Design the removable outer wall of the lower half of a belt case. It guards a rotor pulley, and must come off for a belt change while a rubber track stands beside it.

The case is on the machine's right side. Measured outward from machine centre, its open edge is at 1045 mm and the track at 1070. In y (rearward) and z (up), the edge runs through (182, 365), (182, 170), (135, 110), (11, 110) and (-321, 400). The upper case's side wall ends at z 367, its outer face also at 1045.

Fixing points:
- M6 threads at (-255, 405), (85, 405) and (166, 307)
- an M5 thread at (-85, 405)
- at the bottom, a 5.5 mm hole in the case's floor, 1036 out at y 75, reached from below; the floor's upper face is at z 112.5.

Grass, mud, vibration; no load but a kick. 30 a year.

There are 25 mm between case and track, so the wall has to be thin and come out sideways before it can rise. It is 2 mm DC01, laser-cut with one small fold.

The plate follows the case's edge and runs up to z 430, so it laps about 60 mm over the upper wall. Three M6 screws and one M5 hold it there and at the rear.

At the bottom a tab, 60 mm wide, folds inward and lies on the case's floor. A clinched M5 nut in a 6.4 mm hole takes the screw from below. The tab reaches 20 mm in from the outer face, so 18 mm past the edge. Pulled out 21 mm, it is free, and the plate's face is then at 1068, still 2 mm from the track. From there it lifts out. A longer tab would trap it.

A notch leaves 4 mm beside the tab, so the fold doesn't tear the sheet.

The part in CadQuery (millimetres):

```python
"""Lower side. Its tab lies on the case's floor; unscrewed, it lifts out between the case and the track.

x = 0 is the machine's centre, and outward is -x; y runs rearward and z up.
"""

from math import atan2, cos, degrees, radians, sin
import cadquery as cq

CLEAR = {3: 3.4, 4: 4.5, 5: 5.5, 6: 6.6, 8: 9, 10: 11, 12: 13.5, 14: 15.5, 20: 22}
SKIN, SKIN_BEND = 2, 3  # all covers
CLINCH_HOLE = {4: 5.4, 5: 6.4}  # self-clinching nuts
CASE_OUT = 1045
CASE_SPLIT = 367
CASE_CHIN, CASE_FOOT = (-398, 470), (12, 112)
CASE_REAR = 182
CASE_TAB = (1036, 75)
CASE_TAB_SIZE = (20, 60)
CASE_POSTS = [(-255, 405), (85, 405)]
CASE_SIDE_SCREW = (-85, 405)
LOWER_POST = (166, 307)


def toward(point, length, angle):
    return point[0] + length * cos(radians(angle)), point[1] + length * sin(radians(angle))


def between(a, b, share):
    return tuple(p + (q - p) * share for p, q in zip(a, b))


def heading(a, b):
    return degrees(atan2(b[1] - a[1], b[0] - a[0]))


def on_chin(z):
    """The point at this height on the belt case's sloping front."""
    return between(CASE_CHIN, CASE_FOOT, (CASE_CHIN[1] - z) / (CASE_CHIN[1] - CASE_FOOT[1]))


def lower_case():
    out = heading(CASE_FOOT, CASE_CHIN) + 90
    chin = [toward(p, SKIN, out) for p in (CASE_FOOT, on_chin(402))]
    return [(CASE_REAR, CASE_SPLIT - SKIN), (CASE_REAR, 170), (135, chin[0][1]), *chin]


(reach, width), seat, face = CASE_TAB_SIZE, lower_case()[2][1] + SKIN, -CASE_OUT - SKIN
bend = SKIN + SKIN_BEND

plate = (
    cq.Workplane("YZ", origin=(-CASE_OUT, 0, 0))
    .polyline([*lower_case(), (-300, 430), (132, 430)])
    .close()
    .extrude(-SKIN)
    .edges("|X and (not >Z)")
    .fillet(bend)
    .edges("|X and >Z")
    .fillet(12)
)
plate = plate.pushPoints([*CASE_POSTS, LOWER_POST]).circle(CLEAR[6] / 2).cutBlind(-SKIN)
plate = plate.pushPoints([CASE_SIDE_SCREW]).circle(CLEAR[5] / 2).cutBlind(-SKIN)
plate = plate.pushPoints([(CASE_TAB[1], seat)]).rect(width + 8, 16).cutBlind(-SKIN)

tab = (
    cq.Workplane("XZ", origin=(face, CASE_TAB[1], seat))
    .moveTo(reach, 0)
    .lineTo(bend, 0)
    .tangentArcPoint((0, bend), relative=False)
    .lineTo(0, 9)
    .lineTo(SKIN, 9)
    .lineTo(SKIN, bend)
    .tangentArcPoint((bend, SKIN), relative=False)
    .lineTo(reach, SKIN)
    .close()
    .extrude(width / 2, both=True)
)
screw = (
    cq.Workplane("XY", origin=(-CASE_TAB[0], CASE_TAB[1], seat))
    .circle(CLINCH_HOLE[5] / 2)
    .extrude(1.5 * SKIN, both=True)
)

result = plate.union(tab).cut(screw)
```
